- Job: turns a small gearmotor's rotation into the thrust that moves one digit of a robotic hand.
- Datum: the gearmotor's mounting face, with distances along the axis.
- Drive: a tongue 0.96 mm thick and 3 mm wide, from 3 to 5.2 mm. It may pass torque only.
- Thrust bearing, 3 x 8 x 3.5 mm, from 3 to 6.5 mm; its turning washer is the far one.
- Return thrust: a bronze washer of 3.05 mm bore and 0.98 mm thickness, resting on a ledge at 8.5 mm. The ledge's hole is 3.6 mm.
- Nut: M3 x 0.5 thread, travelling between 9.8 and 30.5 mm.
- Far end: in one of the five places the tip stands in a 3.05 mm cup, 1.5 mm deep, whose floor is at 29 mm. The cup passes the return thrust, up to 321 N, to a second thrust bearing. The ledge there is at 8.6 mm, so that the bronze washer takes no thrust, and the nut travels only to 27 mm.
- Load: 321 N of thrust and 85 N mm of torque at most. It must not run back when the motor is off.
- Greased, dry indoor use.
- 2,000 a year.

Everything sits on one axis between a bearing and a nut, so this is a turned part, in 42CrMo4.

A collar 5.2 mm across and 1 mm thick fills the space between bearing and bronze washer and takes thrust both ways in four of the five places. In the fifth the tip takes the return thrust: its 2.3 mm flat presses on the cup's floor with 321 N / 4.15 mm² = 77 MPa, which is low too. At 321 N the collar presses on the bearing with about 23 MPa. The journal below it is 3.01 mm, a light press in the bearing's turning washer. A slot 1 mm wide and 2.2 mm deep leaves the tongue free at its sides and tip, so the gearmotor's shaft carries no thrust; its nose, on which the bearing stands, takes it.

The M3 thread runs from 10 to 29 mm. Its 3.4 degree lead angle makes it lock itself. A 2.3 mm relief lets the threading tool run out and is the thinnest full section: 321 N / 4.15 mm² = 77 MPa, with 36 MPa of torsion, which is low for this steel. The overall length is 25.8 mm.

The part in FreeCAD (millimetres):

```python
"""Lead screw."""

import FreeCAD as App
import Part
from FreeCAD import Vector

LEAD_IN = 0.2
BEARING_PRESS = 0.005
NOSE_L = 3
TONGUE = 1
TONGUE_L = 2.2
THRUST_BEARING = (3, 8, 3.5)
COLLAR_D = 5.2
COLLAR_H = 1
WASHER_T = 1
SCREW_D = 3
SCREW_CORE = 2.3
SCREW_RELIEF = 1.2
SCREW_L = 29
SCREW_FOOT, COLLAR_Z = NOSE_L + 0.2, NOSE_L + THRUST_BEARING[2]
LEDGE_Z = COLLAR_Z + COLLAR_H + WASHER_T
RELIEF_Z = LEDGE_Z + 0.3
THREAD_FOOT = RELIEF_Z + SCREW_RELIEF
SCREW_JOURNAL = THRUST_BEARING[0] + 2 * BEARING_PRESS


def spun(profile):
    """Revolves a profile of (radius, z) about the z axis."""
    points = [Vector(0, radius, z) for radius, z in profile]
    face = Part.Face(Part.makePolygon(points + points[:1]))
    return face.revolve(Vector(0, 0, 0), Vector(0, 0, 1), 360)


length = SCREW_L

r, core, journal, collar, shoulder = SCREW_D / 2, SCREW_CORE / 2, SCREW_JOURNAL / 2, COLLAR_D / 2, COLLAR_Z + COLLAR_H
part = spun([(0, length), (core, length), (r, length - r + core), (r, THREAD_FOOT), (core, THREAD_FOOT), (core, RELIEF_Z), (r, RELIEF_Z), (r, shoulder), (collar, shoulder),
             (collar, COLLAR_Z), (journal, COLLAR_Z), (journal, SCREW_FOOT + LEAD_IN), (journal - LEAD_IN, SCREW_FOOT), (0, SCREW_FOOT)])
part = part.cut(Part.makeBox(TONGUE, 10, TONGUE_L, Vector(-TONGUE / 2, -5, SCREW_FOOT)))

result = part
Part.show(result)
```
